A ground printer of about 200 kg rolls on four wheels, each keyed to the end of a turning 20 mm axle. Something must keep each wheel from moving inward against its bearing.

What it meets:
- the axle, ground to 19.96 mm here;
- the end face of the bearing's inner ring, 29.6 mm across;
- the wheel's hub face, 44 mm across, 30.8 mm further out;
- a slot 32 mm wide in the machine's side wall, through which axle and part turn together.

The wheel must seat on the axle's end cap without being squeezed, so a little end play has to remain. Sideways scuffing pushes inward with up to 500 N. It must slide on by hand, and grit and damp must not make it seize. 400 are needed a year.

A plain sleeve fills the gap, turned from 6061-T6 bar and anodised against damp. Its length is 30.7 mm in a gap of 30.8. The 0.1 mm left over lets the wheel seat at its cap instead of clamping the bearing.

The 20.1 mm bore has 0.14 mm of play on the ground axle, so it slides on by hand. An outside diameter of 25 mm keeps the sleeve on the bearing's inner ring and leaves 3.5 mm each side in the wall's slot.

One end has 0.5 mm chamfers inside and out, which lead it onto the axle. They leave a ring from 21.1 to 24 mm across, about 103 mm². The 500 N of side thrust presses there with 4.9 MPa, very little for this alloy, so steel would only add weight.

The part in build123d (millimetres):

```python
"""Wheel spacer."""

from build123d import *

PX = (1, 0, 0)
PY = (0, 1, 0)
PZ = (0, 0, 1)
LEAD_IN = 0.5
SHEET = 1.5
BASE_W = 1600
TUBE = 40
SILL_X = BASE_W / 2 - SHEET - TUBE / 2
WHEEL_X = 844
BOSS_W = 44
AXLE_D = 20
INSERT_SHORT = 12.7
SPACER_D, SPACER_BORE, SPACER_X, WHEEL_PLAY = 25, AXLE_D + 0.1, SILL_X + INSERT_SHORT, 0.1
SPACER_L = WHEEL_X - BOSS_W / 2 - SPACER_X - WHEEL_PLAY


def seat(origin, z=PZ, x=None):
    """A place whose z axis points along z."""
    return Location(Plane(origin, x_dir=x or (PY if abs(tuple(z)[0]) > 0.9 else PX), z_dir=z))


def pegs(points, along, d, length, mode=Mode.ADD):
    with Locations(*[seat(p, along) for p in points]):
        Cylinder(d / 2, length, align=(Align.CENTER, Align.CENTER, Align.MIN), mode=mode)


def barrel(d, z0, z1, mode=Mode.ADD, at=((0, 0),)):
    pegs([(x, y, z0) for x, y in at], PZ, d, z1 - z0, mode)


with BuildPart() as spacer:
    barrel(SPACER_D, 0, SPACER_L)
    Hole(SPACER_BORE / 2)
    chamfer(spacer.edges().group_by(Axis.Z)[0], LEAD_IN)

result = spacer.part
```
